- Holds a removable white sample tray under the camera in the dark chamber of a gel imager. One per instrument, 800 a year.
- Datum: the camera's upright axis, and the level of the underside of the tray's ears.
- Chamber: side walls 158 mm to either side of the axis, back wall 157 mm behind it. The tray comes in from the front.
- Tray: its pan is 296 mm wide and 156 mm front to back, centred on the axis, and reaches 5 mm below the datum level. The ear on each side is 9 mm wide and 140 mm long. A grip 50 mm wide reaches 14 mm ahead of the pan, and fingers go under it.
- With the tray out, the camera looks past the holder at a window 176 mm square, 103 mm lower.
- Load: tray and gel about 2 N; a hand setting them down, up to 20 N.
- Reflections spoil the picture. Surfaces are wiped with water or 70% ethanol.

The tray has to land in the same place under the camera each time, and the view below must stay free once it is out. A U-shaped ledge along both sides and the back does this. It is laser-cut from 1.5 mm DC01 steel, with three flanges folded 14 mm down and spot-welded to the chamber's walls.

The ledge is 18 mm wide, but a seat of 298 × 158 mm is cut into it, which leaves the pan 1 mm all round. Beside the pan 9 mm of ledge remains, 6 mm of it flat, and the ears rest there. At the front, a 7 mm tab on each side stops the pan from sliding out. No bar joins these tabs, so fingers can reach under the grip.

With 20 N on one ear at the ledge's edge, the sheet sees 20 × 9 / (140 × 1.5² / 6) = 3.4 MPa. Matt black powder keeps reflections down.

The part in CadQuery (millimetres):

```python
"""Tray holder. The camera's axis stands at x = 0, y = AXIS_Y, and the tray's ears rest at z = LEDGE_Z; y runs toward the back."""

import cadquery as cq

T = 1.5
BEND = 2 * T  # outside radius
BOX_X = 158
BOX_BACK = 295
LEDGE_Z, LEDGE_W, LEDGE_Y = 215, 18, 52
LIP = 14  # height of the folded edges
AXIS_Y = 138  # the camera's axis, over the middle of the window
TRAY = (296, 156, 7)


def block(w, length, h, edges, r):
    """Block from the front of the ledge, standing on the lower rim, with rounded bends."""
    return (
        cq.Workplane("XY", origin=(0, LEDGE_Y, LEDGE_Z - LIP))
        .box(w, length, h, centered=(True, False, False))
        .edges(edges)
        .fillet(r)
    )


def plate(w, h, t, r, y=0):
    return (
        cq.Workplane("XY", origin=(0, y, LEDGE_Z - t))
        .rect(w, h)
        .extrude(t)
        .edges("|Z")
        .fillet(r)
    )


# top with both sides folded down
side_length = BOX_BACK - BEND - LEDGE_Y
sides = block(2 * BOX_X, side_length, LIP, "|Y and >Z", BEND).cut(
    block(2 * (BOX_X - T), side_length, LIP - T, "|Y and >Z", BEND - T)
)

# top with the back folded down
back_width = 2 * (BOX_X - BEND)
back_length = BOX_BACK - LEDGE_Y
back = block(back_width, back_length, LIP, "|X and >Y and >Z", BEND).cut(
    block(back_width, back_length - T, LIP - T, "|X and >Y and >Z", BEND - T)
)

holder = (
    sides.union(back)
    .cut(plate(2 * (BOX_X - LEDGE_W), 2 * (BOX_BACK - LEDGE_W), T, 5))
    .cut(plate(TRAY[0] + 2, TRAY[1] + 2, T, 1, AXIS_Y))  # the tray drops in here, under the lens
)

result = holder
```
